A robot's plastic skin is lowered over its frame from above. Its weight rests on other points near the floor; near the top it only needs to be kept from swaying sideways. This part sits on the inside of the skin's upright side wall and finds a bracket on the frame.

1. The bracket is a level plate 3 mm thick with a slot, 8.6 mm wide across the robot and 13 mm long front to back. The slot's middle is 32 mm from the wall.
2. The skin's height may vary by a few millimetres, and the part must never carry it.
3. It has to engage blind, as nobody can see the slot while lowering the skin.
4. Someone leaning on the cabinet puts 150 N sideways on one part.
5. Number a year: 80.

Height must stay free while sideways play is small, so a pin in a slot does the job. The pin is 8 mm in diameter, which leaves 0.3 mm each side in the 8.6 mm slot. It hangs 18 mm below its block. Fitted with the block 4 mm above the bracket, it still reaches 11 mm past the plate, so a few millimetres either way don't matter. The tip is tapered to find the slot blind.

The block is 40 x 20 x 20 mm, and its 20 x 20 mm end is glued to the wall. The pin stands 32 mm out from there.

At 150 N, acting 5.5 mm below the block, the pin bends with 0.8 N m, or 16 MPa. PA12 takes that. The glue sees about 2 MPa at its edge; nylon is not easy to bond, so that joint should be pulled on a sample.

Block and pin are printed from nylon powder in one piece, with no tool.

CAD program (build123d, mm):

```python
"""Guide block. Its pin drops into a bracket's slot: it steadies the top of the skin, whose weight rests on other points near the floor."""

from build123d import *

BLOCK = (40, 20, 20)  # its end at x = 0 is bonded to a side wall
BLOCK_SCREW = 32  # the pin's axis, from the wall; there is no screw here
GUIDE_PIN = (8, 18)
DOWN = (Align.CENTER, Align.CENTER, Align.MAX)

d, length = GUIDE_PIN
with BuildPart() as block:
    Box(*BLOCK, align=(Align.MIN, Align.CENTER, Align.MIN))
    with Locations((BLOCK_SCREW, 0, 0)):
        Cylinder(d / 2, length, align=DOWN)
    chamfer(block.edges().group_by(Axis.Z)[0], 4, 2.5)

result = block.part
```
